This is the moving half of a sprung phone clamp, of which 200,000 are made a year. The datum is its outer end face; x is negative into the clamp, z runs from the clamp's back towards the phone. It slides 33 mm in a channel 29 mm wide, between z = 2 and 11 mm, whose closed end is at x = −66 mm when shut; the channel's body is 33 mm wide and ends at x = −7 mm. Two springs, 5.4 mm across with 4.2 mm loop openings, lie at y = ±10.15 mm, z = 5.5 mm. They hook here at x = −11.5 mm, and at x = −62.5 mm on fixed posts 4.4 mm long. At full opening, two fixed ribs at y = ±3.3 mm, up to z = 7.8 mm, must catch it; seen from the shut jaw, they begin at x = −30.3 mm. Phones up to 12 mm thick rest at z = 13 mm against a 27 × 12 × 2 mm pad. A user may tug with 40 N.

The part must guide itself, house two springs and stop at both ends, which one ABS moulding can do.

The part is 65.5 mm long and reaches almost to the channel's end, so at full opening 25 mm is still guided. It is 28.6 mm wide and has 0.2 mm above and below.

Two lengthwise ribs divide it into three channels. The springs lie in the outer ones, which are open at the tail to pass the fixed posts. The middle one takes the stop ribs, and a 2.2 mm tail wall runs up against them. When shut, a 7 mm skirt as wide as the body closes on its end.

The jaw is 3.5 mm thick and rises 14 mm above the phone's rest. A 40 N tug at its tip puts 640 N mm on the 2 mm end wall below it; if that wall carried it all, the stress would be 29 MPa, under ABS's yield of 40.

Pegs 3 mm thick hold the spring loops, and a rib at the foot of each sets the loop's height.

The part in CadQuery (millimetres):

```python
"""Sliding jaw."""

import cadquery as cq

DRAFT = 1
RIB_DRAFT = 0.5
WALL = 2
PLAY = 0.2  # a side, between mouldings
CLAMP_L, CLAMP_W, CLAMP_H, CLAMP_R, PLATE_T = 68, 33, 13, 3.5, 2
SKIRT_L, JAW_T, JAW_TIP = 7, 3.5, 27
RIB_T = 1.2
RIB_Y = 6.6
TAIL_T = 2.2
SLIDER_W, SLIDER_L = CLAMP_W - 2 * (WALL + PLAY), CLAMP_L - WALL - 0.5
SPRING_D = 5.4
SPRING_WIRE = 0.6
SPRING_Y, SPRING_Z = (RIB_Y + SLIDER_W / 2 - RIB_T / 2) / 2, 5.5
POST_L, PEG_D, FIXED_POST_X, MOVING_POST_X = 4.4, 3, -28.5, 22.5  # the springs' posts on body and slider, jaw shut


def drafted(outline, start, end, angle=DRAFT):
    """A prism on an outline that narrows from z = start to z = end."""
    return cq.Workplane("XY", origin=(0, 0, start)).placeSketch(outline).extrude(end - start, taper=angle)


def oblong(x0, x1, width, radius=0, y=0):
    shape = cq.Sketch().push([((x0 + x1) / 2, y)]).rect(x1 - x0, width).reset()
    if radius:
        shape = shape.vertices().fillet(radius).reset()
    return shape


def disc(d):
    return cq.Sketch().circle(d / 2)


def spring_posts(x, root):  # each loop lies round the peg, on its rib, and the back plate shuts it in
    post = drafted(disc(PEG_D), root, PLATE_T + PLAY, RIB_DRAFT).union(
        drafted(oblong(-POST_L / 2, POST_L / 2, 1.6), root, SPRING_Z + SPRING_WIRE / 2, RIB_DRAFT)
    )
    return post.translate((x, -SPRING_Y, 0)).union(post.translate((x, SPRING_Y, 0)))


def jaw(length, start):
    """A length of the clamp's outline from z = start, with a jaw at its end, x = 0."""
    return (
        drafted(oblong(-2 * CLAMP_L, 0, CLAMP_W, CLAMP_R), PLATE_T, JAW_TIP)
        .edges(">Z")
        .fillet(2.5)
        .intersect(
            cq.Workplane("XY", origin=(-length, 0, start))
            .box(2 * length, 2 * CLAMP_W, 2 * JAW_TIP, centered=(False, True, False))
        )
        .cut(drafted(oblong(-2 * CLAMP_L, -JAW_T, 2 * CLAMP_W), CLAMP_H, JAW_TIP, -RIB_DRAFT))
    )


back, front = PLATE_T + PLAY, CLAMP_H - WALL - PLAY
hollow = drafted(
    oblong(TAIL_T - SLIDER_L, -WALL - 1, SLIDER_W - 2 * RIB_T, 0.6), back, front - 2, RIB_DRAFT
).union(
    drafted(oblong(RIB_T - SKIRT_L, -WALL, CLAMP_W - 2 * WALL, CLAMP_R - WALL), back, CLAMP_H - WALL, RIB_DRAFT)
)
for y in (-RIB_Y, RIB_Y):
    hollow = hollow.cut(drafted(oblong(-CLAMP_L, 0, RIB_T - 0.1, y=y), back, CLAMP_H, -RIB_DRAFT))

slider = (
    jaw(SKIRT_L, back)
    .union(drafted(oblong(-SLIDER_L, 1 - SKIRT_L, SLIDER_W, 1.2), back, front, RIB_DRAFT))
    .cut(hollow)
)
for y in (-SPRING_Y, SPRING_Y):  # the outer channels are open at the tail, and clear the body's posts
    channel = oblong(-CLAMP_L, FIXED_POST_X + POST_L / 2 + 1 - CLAMP_L / 2, SPRING_D + PLAY, 0.6, y)
    slider = slider.cut(drafted(channel, front, back, -RIB_DRAFT))
slider = slider.union(spring_posts(MOVING_POST_X - CLAMP_L / 2, front))

result = slider
```
